- Goes under the barrel of a soldering iron's holder. It sets the iron's height and carries the post of the solder wire's needle.
- Datum: the iron's axis and the barrel's flat underside, which is 40 mm across with an 18 mm bore and may be tapped.
- The iron is lowered in from above. Its handle, 17.9 mm in diameter, must come to rest level with the barrel's underside. The tip nut, 15.5 mm, must pass; the hot sleeve above it is 13 mm and shouldn't touch.
- The needle's post, 6 mm in diameter with an M3 thread in its end, hangs 14 mm from the axis, 15 degrees left of straight back.
- If the wire jams, the feeder pushes the needle with up to 31 N, along a line 51 mm from the post's root.
- Make 300 a year, for indoor use.

One bore does two jobs. At 16 mm it lets the 15.5 mm nut through with 0.25 mm all round, yet leaves a ledge almost 1 mm wide under the 17.9 mm handle. The iron therefore always lands at the same height, and the hot sleeve keeps 1.5 mm of air round it.

The ring is turned from aluminium 6061 bar, drilled in a jig and anodised gold. It is 40 mm across, like the barrel, and 5 mm thick, with a 1 mm chamfer at its lower rim.

The post's screw comes from above, where the barrel covers it, so its hole is countersunk. At 14 mm from the axis it lies midway between bore and rim. A jam pulls on this screw with about 31 x 51 / 3 = 530 N, taking the post's radius as the lever; an M3 screw bears that.

Four M3 screws on a 32 mm circle hold the ring to the barrel.

The part in CadQuery (millimetres):

```python
"""Barrel ring. z = 0 is its upper face."""

import math
import cadquery as cq

CLEARANCE = {2: 2.4, 3: 3.4, 4: 4.5, 5: 5.5, 6: 6.6, 8: 9}
BARREL_FLANGE_D = 40
RING_T = 5
RING_BORE = 16
RING_CIRCLE = 32
NEEDLE_TURN = 15
NEEDLE_POST_Y = 14

NEEDLE_POST = (
    -NEEDLE_POST_Y * math.sin(math.radians(NEEDLE_TURN)),
    NEEDLE_POST_Y * math.cos(math.radians(NEEDLE_TURN)),
)  # at its screw's head

result = (
    cq.Workplane("XY")
    .circle(BARREL_FLANGE_D / 2)
    .extrude(-RING_T)
    .faces("<Z")
    .edges()
    .chamfer(1)
    .faces(">Z")
    .workplane(origin=(0, 0, 0))
    .hole(RING_BORE)
    .polarArray(RING_CIRCLE / 2, 45, 360, 4)
    .hole(CLEARANCE[3])
    .pushPoints([NEEDLE_POST])
    .cskHole(CLEARANCE[3], 2 * 1.12 * 3, 90)
)
```
